Where a robotic finger's gear sector meets its worm, the housing is open at the top. Crumbs can fall in and grease can creep out. A small roof is wanted, four for each hand and 2,000 a year.

Origin on the sector's axis (along x); y to the back, z up.

- Sector: rim 6 mm wide, 9.8 mm radius, turning 80° under the roof.
- Opening: 6.6 mm wide between side walls, back wall at y 9.6, corner radius 1.6 mm. The housing's top face behind it is at z 7.4. The worm stands upright behind the opening, its axis at y 13.6: its room cuts the back wall away below z 4.6, and its 5 mm bore opens in the top face from y 11.1.
- A fixed 2 mm pin crosses the opening at y 2.8, z 11.8. A link's eye, 4 mm across and 3.8 mm wide, swings on the middle of it.
- No screws fit here. The part carries no load, but it may touch moving teeth and the link, and it lives in lithium grease.

The pin is already there, so the guard hangs on it. Two cheeks with 2.1 mm holes straddle the link's eye. The slot between them is 4.1 mm wide, which leaves the eye 0.15 mm at each side and each cheek 1.15 mm thick.

One pin would let the guard swing. A tail, 3.2 mm wide, therefore rests on the housing's top face behind the opening, and a nose reaches down along the back wall. Together they hold it without a screw.

The underside is an arc of 10.1 mm radius, 0.3 mm clear of the teeth, and the roof over it is 2 mm thick at the back and 3.2 mm behind the link's eye. At 6.4 mm wide it has 0.1 mm of play at each wall, small enough to hold back crumbs and grease there. The front stays open: the guard ends at y 0.8, just past the pin, while the opening runs on to y -2.05 under the moving finger, so some dirt can still get in and some grease out at that end. Acetal slides well if it touches the link or teeth, and grease does not harm it. At 2,000 a year so small a shape is moulded.

The model, in OpenSCAD:

```openscad
// Mesh guard. Keeps dirt out of a finger's mesh, and grease in. It hangs on the anchor dowel;
// its tail lies on the housing, its nose on the room's back wall.

$fn = 96;

DOG_Y = -2;
DOWEL_D = 2;
HOUSING_TOP = 7.4;
ANCHOR = [2.8, 11.8];
WHEEL_ROOM = 6.6;
WHEEL_ROOM_Y = [DOG_Y - 0.05, 9.6];
ROOM_CORNER = 1.6;
GUARD_R = 10.1;  // roofs a finger's mesh
GUARD_NOSE_Z = 5;
GUARD_TAIL = [3.2, 10.9, 8.3];  // its tail's width, end and top
GUARD_PLAY = 0.1;
WINDOW_Z = 17;
EYE_D = 4;
EYE_W = 3.8;

width = WHEEL_ROOM - 2 * GUARD_PLAY;
back = WHEEL_ROOM_Y[1] - GUARD_PLAY;
tail_w = GUARD_TAIL[0];
tail_end = GUARD_TAIL[1];
tail_top = GUARD_TAIL[2];

function polar(r, degrees, centre = [0, 0]) = centre + r * [cos(degrees), sin(degrees)];

function across(width) = [-width / 2, width / 2];

module block(xs, ys, zs) {
    translate([xs[0], ys[0], zs[0]])
        cube([xs[1] - xs[0], ys[1] - ys[0], zs[1] - zs[0]]);
}

// The room of the link's eye between the guard's cheeks.
module guard_slot() {
    block(across(EYE_W + 3 * GUARD_PLAY), [-30, ANCHOR[0] + EYE_D / 2 + 2 * GUARD_PLAY], [HOUSING_TOP, WINDOW_Z]);
}

module guard_profile() {
    difference() {
        union() {
            difference() {
                polygon([
                    ANCHOR,
                    [GUARD_NOSE_Z, GUARD_NOSE_Z],
                    [back + 1, GUARD_NOSE_Z],
                    [back, HOUSING_TOP + 0.1],
                    polar(EYE_D / 2, 42, ANCHOR)
                ]);
                circle(GUARD_R, $fn = 240);
            }
            translate(ANCHOR) circle(d = EYE_D);
        }
        translate(ANCHOR) circle(d = DOWEL_D + GUARD_PLAY);
    }
}

module room_profile() {
    corner = ROOM_CORNER - GUARD_PLAY;
    offset(r = corner)
        square([width - 2 * corner, 2 * back - 2 * corner], center = true);
}

difference() {
    union() {
        intersection() {
            rotate([90, 0, 90])
                linear_extrude(width + 2, center = true) guard_profile();
            linear_extrude(WINDOW_Z) room_profile();
        }
        block(across(tail_w), [back - ROOM_CORNER, tail_end], [HOUSING_TOP, tail_top]);
    }
    guard_slot();
}
```
